A 20 mm guide rod slides in two polymer bushes that are pressed into one straight 23 mm bore. Their facing ends are 37 mm apart. Nothing in the bore itself stops a bush from creeping inward under the rod's friction, so something has to stand between them.

It must touch neither the rod nor the bore hard enough to matter, and it must not scratch the rod if it does touch. It is put in from one end before the second bush and stays there for life, in grease. Friction on the bush is a few tens of newtons at most. Each drive has two guide rods, which makes 6,000 spacers a year, and they should cost next to nothing.

A tube 37 mm long fills the gap, and the bushes shut it in, so it needs no fixing. The room between rod and bore is 1.5 mm all round. A 22.8 mm tube with a 1 mm wall leaves 0.1 mm to the bore and 0.4 mm to the rod. It slips in by hand, and the rod clears it even when the tube lies against one side.

Acetal is softer than the rod and slides on it, so a chance touch does no harm. The load is small: 50 N on a 68 mm² ring is 0.7 MPa. Extruded acetal tube only has to be sawn to length and tumbled to take off the burrs. Turning a step in the bore instead would cost the bore its straight run from end to end.

The model, in build123d:

```python
"""Bush spacer. Keeps a guide rod's two bushes apart in their through bore."""

from build123d import *

HOUSING_L = 100
GUIDE_BUSH_L = 25
SPACER_D, SPACER_WALL = 22.8, 1
WIPER_SEAT = 5
WIPER_RIM = 1.5
WIPER_BORE_L = WIPER_RIM + WIPER_SEAT
SPACER_L = HOUSING_L - 2 * (WIPER_BORE_L + GUIDE_BUSH_L)
UP = (Align.CENTER, Align.CENTER, Align.MIN)

with BuildPart() as spacer:
    Cylinder(SPACER_D / 2, SPACER_L, align=UP)
    Hole(SPACER_D / 2 - SPACER_WALL)

result = spacer.part
```
